- Gives a drone's spray tank a threaded mouth. Datum: the flat top of the tank's neck.
- Neck: HDPE, 3 mm wall, 72 mm opening, flat face out to 78 mm. The joint must be permanent and tight.
- Screw cap: 86 mm internal thread, 3 mm pitch. Its rubber gasket, 85 mm outside, 60 mm inside and 2 mm thick, stays in the cap and comes to rest 18 mm above the neck.
- The cap is closed by a gloved hand and must not leak when the tank tilts.
- Filled from a jug, so keep the way in wide.
- Crop chemicals, sun.
- One per aircraft, 200 a year.

A permanent, tight joint to an HDPE neck means welding, and only HDPE welds well to HDPE. The ring is turned from solid, since 200 a year doesn't justify a thread mould. Being round, it can be spun onto the neck to make the weld.

A pilot, 71.7 mm across and 3 mm long, centres it in the opening. At the opening's full 72 mm it would have no room to spin, and might bind before the foot meets the neck. Around that the foot is 78 mm outside, matching the neck's flat, and gives about 700 mm² to weld. The 86 mm thread starts 3 mm above the neck.

The bore is 66 mm. The gasket leaves with the cap, so all of that is open for pouring.

A hand can't squeeze a broad gasket evenly. The lip therefore carries a bead 0.8 mm wide at its top and 0.7 mm high, right at the bore, and only that bites into the rubber.

The part in CadQuery (millimetres):

```python
"""Filler ring. z = 0 is the lip; the pilot stands in the neck's opening."""

import cadquery as cq

TANK_T = 3
FILLER_D = 86
FILLER_L = 18
FILLER_BORE = 66
FILLER_FOOT, FILLER_HOLE = (78, 3), 72  # the threaded ring is spun into the neck
FILLER_PLAY = 0.3  # the pilot's room to spin in that opening, on the diameter
BEAD_W, BEAD_H = 0.8, 0.7  # sealing bead on the lip: width at its top, height


def turned(*points):
    """A round piece about z from its half section, as (diameter, z)."""
    return (
        cq.Workplane("XZ")
        .polyline([(d / 2, z) for d, z in points])
        .close()
        .revolve(360, (0, 0), (0, 1))
    )


def beaded_end(bore, diameter, edge):
    """A threaded end with a narrow sealing bead round its bore, as (diameter, z); z = 0 is the top of the bead."""
    return [
        (bore + 2 * BEAD_W, 0),
        (bore + 2 * BEAD_W + 2 * BEAD_H, -BEAD_H),
        (diameter - 2 * edge, -BEAD_H),
        (diameter, -BEAD_H - edge),
    ]


FILLER_LIP = beaded_end(FILLER_BORE, FILLER_D, 1.5)

foot, run, pilot = FILLER_FOOT[0], FILLER_FOOT[1] - FILLER_L, -FILLER_L - TANK_T

result = turned(
    (FILLER_BORE, 0),
    *FILLER_LIP,
    (FILLER_D, run),
    (foot, run),
    (foot, -FILLER_L),
    (FILLER_HOLE - FILLER_PLAY, -FILLER_L),
    (FILLER_HOLE - FILLER_PLAY, pilot),
    (FILLER_BORE, pilot),
)
```
